The end of a prosthetic index finger turns from straight to 78° on a 3 mm pin, pulled by a 1 mm tendon and opened by a torsion spring of 0.65 mm wire, 8.7 mm across, with a 6 mm leg in this part. From the pin's axis, the finger before it offers a slot 9.4 mm wide, and the tendon leaves its lip, rounded to a radius of 2.5 mm, 11.5 mm back and 3 mm toward the palm, 2 mm beside the middle; a brass bush of 4.5 × 9 mm, a steel pin of 2.5 × 10 mm to tie the tendon to, and a rubber pad of 13 × 7 × 1.5 mm belong in this part. Fully curled it must hold 27.5 N on a bar 16 mm out with no more than 49 N in the tendon, the next finger is 21 mm away, and 200 a year will meet sweat and water.

Holding 27.5 N at 16 mm takes 440 N·mm, and the opening spring, wound by 93° at full curl, adds about 25 N·mm. With 49 N of tendon that asks for a lever of 9.5 mm. I put the tie pin 19 mm out and 0.5 mm toward the palm. Curled to 78°, the tendon bends round the fork's lip and passes 9.6 mm from the hinge, so it needs 48.4 N. With the pin only 16 mm out, the lever would be 9.3 mm and the tendon would need 50 N, 1 N too much. In a pinch, at 30°, the lever is 5.6 mm. The knuckle's, at 8.2 mm, stays about 1.5 times as long, which keeps the finger from buckling.

The root is an 8.6 mm tongue with 0.4 mm of play on each side. It holds the bush through its whole width and the spring in a round pocket. A shoulder stops the finger when straight, and a bevel stops it when curled.

Beyond 28 mm the finger bends by 22°, which turns the pad toward the thumb without another joint. The eight-sided body tapers from 14 to 9 mm in width, well clear of its neighbour. The pad sits 0.5 mm deep and stands 1 mm proud. A pocket from the palm side leaves room for the knot.

With these pockets and slits I print it in PA12 powder, and ream the seats of bush and tie pin.

The model, in CadQuery:

```python
"""Index outer."""

import math
import cadquery as cq

GRIP_RANGE = (-25, 40)  # degrees of the wearer's elbow, whose last 65 close the hand
CORD_RATIO = 1.2  # degrees of this joint for each degree of the elbow
OPENS, CLOSES = (CORD_RATIO * a for a in GRIP_RANGE)
GAP = 0.4  # between printed faces that move
LEAD_IN = 0.3
FAR = 60  # a cut that runs right through
CORD_D = 1
CORD_HOLE_D = 2
COIL_WIRE, COIL_R, COIL_PITCH, COIL_ANGLE, COIL_LAST = 0.65, 4, 0.75, 4 * 360 - OPENS, 6
HEAD_R, TONGUE_R, TONGUE_W, NECK_L, SHOULDER_X = 7.8, 5.8, 8.6, 10, 5.9
CORD_RUN, LIP_R = 2, 2.5  # a finger's tendon runs beside the springs' pockets
TIE_AT, TIE_POCKET, TIE_FLOOR = (19, 0.5), (9, 3), 2.6
LEAD_BED = 3.3
COIL_POCKET_D, ARBOR_D, LEG_SLOT, LEG_SWING = 9.6, 6.8, 1.2, (132, 248)
BUSH_D = 4.5
FACET, BELLY_FACET, TIP_BEND, TIP_BELLY = 3.5, 2, 22, 5.5
TIP_PAD, TIP_PAD_T, TIP_PAD_ROUND, TIP_PAD_SUNK, TIP_PAD_BACK = (13, 7), 1.5, 2, 0.5, 6.3
TIE_PIN_SEAT_D = 2.47
TIE_PIN_L = 10
TIE_PIN_Z = -3.3
WIDTH, OUTER, TIP, CURL = 15, 28, 16, 30


def polar(radius, angle):
    return radius * math.cos(math.radians(angle)), radius * math.sin(math.radians(angle))


def sector(radius, start, end, low, high):
    return (
        cq.Workplane(origin=(0, 0, low))
        .lineTo(*polar(radius, start))
        .threePointArc(polar(radius, (start + end) / 2), polar(radius, end))
        .close()
        .extrude(high - low)
    )


def turned(profile, origin):
    """The profile of (radius, height) revolved about the Z of origin."""
    return cq.Workplane("XZ", origin=origin).polyline(profile).close().revolve(360, (0, 0, 0), (0, 1, 0))


def facets(place, width, back, belly, facet=FACET, belly_facet=FACET):
    """A digit's eight-sided section across the X of place."""
    z = width / 2
    half = [(-back, z - facet), (facet - back, z), (belly - belly_facet, z), (belly, z - belly_facet)]
    points = [(y, -z) for y, z in half] + half[::-1]
    return cq.Wire.makePolygon([cq.Vector(0, y, z) for y, z in points], close=True).moved(place)


tip = cq.Location((OUTER, 0, 0), (0, 0, 1), TIP_BEND)
sections = [
    facets(cq.Location((0, 0, 0)), WIDTH - 1, HEAD_R - 0.8, HEAD_R - 0.8),
    facets(tip * cq.Location((0, 0, 0), (0, 0, 1), -TIP_BEND / 2), WIDTH - 2, HEAD_R - 1.3, TIP_BELLY + 0.1, FACET, BELLY_FACET),
    facets(tip * cq.Location((TIP - 3, 0, 0)), WIDTH - 3, 4, TIP_BELLY, FACET - 0.5, BELLY_FACET),
    facets(tip * cq.Location((TIP, 0, 0)), WIDTH - 6, 0.5, TIP_BELLY - 0.3, 1.8, 1),
]
segment = cq.Workplane(obj=cq.Solid.makeLoft(sections, True))

# The root of the segment: shoulder, tongue, spring pocket and bush seat
bevel, face = 90 - (CURL + CLOSES) / 2, -TONGUE_W / 2
floor = face + COIL_PITCH * COIL_ANGLE / 360 + 1
relief = (
    cq.Workplane()
    .polyline([(0, 0), polar(FAR / 3, bevel), (-FAR / 3, FAR / 3), (-FAR / 3, -FAR / 3), (SHOULDER_X, -FAR / 3), (SHOULDER_X, -TONGUE_R)])
    .close()
    .extrude(FAR, both=True)
    .union(cq.Workplane().circle(HEAD_R + GAP).extrude(FAR, both=True))
)
tongue = (
    cq.Workplane(origin=(0, 0, face))
    .polyline([(0, 0), (0, -TONGUE_R), (NECK_L, -TONGUE_R), (NECK_L, TONGUE_R), (TONGUE_R / math.tan(math.radians(bevel)), TONGUE_R)])
    .close()
    .extrude(TONGUE_W)
    .union(cq.Workplane(origin=(0, 0, face)).circle(TONGUE_R).extrude(TONGUE_W))
)
coil_pocket = cq.Workplane(origin=(0, 0, face)).circle(COIL_POCKET_D / 2).circle(ARBOR_D / 2).extrude(floor - face)
# A hole with a lead-in
bush_seat = turned(
    [(0, -TONGUE_W), (BUSH_D / 2, -TONGUE_W), (BUSH_D / 2, -LEAD_IN), (BUSH_D / 2 + LEAD_IN, 0), (BUSH_D / 2 + LEAD_IN, LEAD_IN), (0, LEAD_IN)],
    (0, 0, -face),
)
segment = segment.cut(relief).union(tongue).cut(coil_pocket).cut(bush_seat)

# One leg of the spring swings in a notch of the rim, the other lies in a slot
wall, end = -COIL_R - COIL_WIRE / 2, COIL_LAST + GAP
leg_slot = (
    cq.Workplane(origin=(0, 0, face))
    .moveTo(0, wall)
    .rect(end, LEG_SLOT, centered=False)
    .extrude(floor - face)
    .cut(cq.Workplane(origin=(0, 0, face)).circle(ARBOR_D / 2).extrude(floor - face))
)
segment = segment.cut(sector(TONGUE_R + GAP, *LEG_SWING, face, face + LEG_SLOT)).cut(leg_slot)

# The slit in which the tendon crosses its hinge, with a round lip
x, y = TIE_AT
centre = y + CORD_D / 2 + LIP_R
low, high = CORD_RUN - CORD_HOLE_D / 2, CORD_RUN + CORD_HOLE_D / 2
slit = (
    cq.Workplane(origin=(0, 0, low))
    .polyline([(0, 0), (x, y + CORD_D / 2 - CORD_HOLE_D), (x, centre), (x - LIP_R, centre), (x - LIP_R, centre + HEAD_R / 2), (0, centre + HEAD_R / 2)])
    .close()
    .extrude(high - low)
    .union(sector(HEAD_R, 90, 160, low, high))
    .cut(cq.Workplane(origin=(x, centre, low)).circle(LIP_R).extrude(high - low))
    .cut(cq.Workplane(origin=(0, 0, low)).circle(LEAD_BED).extrude(high - low))
)
segment = segment.cut(slit)

# The floor of the tip pad's recess; Z points out of it
pad_seat = tip * cq.Location((TIP - TIP_PAD_BACK, TIP_BELLY - TIP_PAD_SUNK, 0), (1, 0, 0), -90)
pad = (
    cq.Workplane()
    .box(TIP_PAD[0] + GAP, TIP_PAD[1] + GAP, TIP_PAD_T, centered=(True, True, False))
    .edges("|Z")
    .fillet(TIP_PAD_ROUND)
)
segment = segment.cut(cq.Workplane(obj=pad.val().moved(pad_seat)))

# The blind seat of a tie pin, and the pocket for the knot
knot_pocket = (
    cq.Workplane("XZ", origin=(x + TIE_FLOOR - TIE_POCKET[0] / 2, y - TIE_FLOOR, CORD_RUN))
    .rect(*TIE_POCKET)
    .extrude(-2 * HEAD_R)
    .edges("|Y")
    .fillet(1)
)
# Past the pin's end a lead-in widens its seat
pin_seat = turned(
    [
        (0, 0),
        (TIE_PIN_SEAT_D / 2, 0),
        (TIE_PIN_SEAT_D / 2, TIE_PIN_L - 2 * LEAD_IN),
        (TIE_PIN_SEAT_D / 2 + LEAD_IN, TIE_PIN_L),
        (TIE_PIN_SEAT_D / 2 + LEAD_IN, FAR),
        (0, FAR),
    ],
    (x, y, TIE_PIN_Z),
)
segment = segment.cut(knot_pocket).cut(pin_seat)

result = segment
```
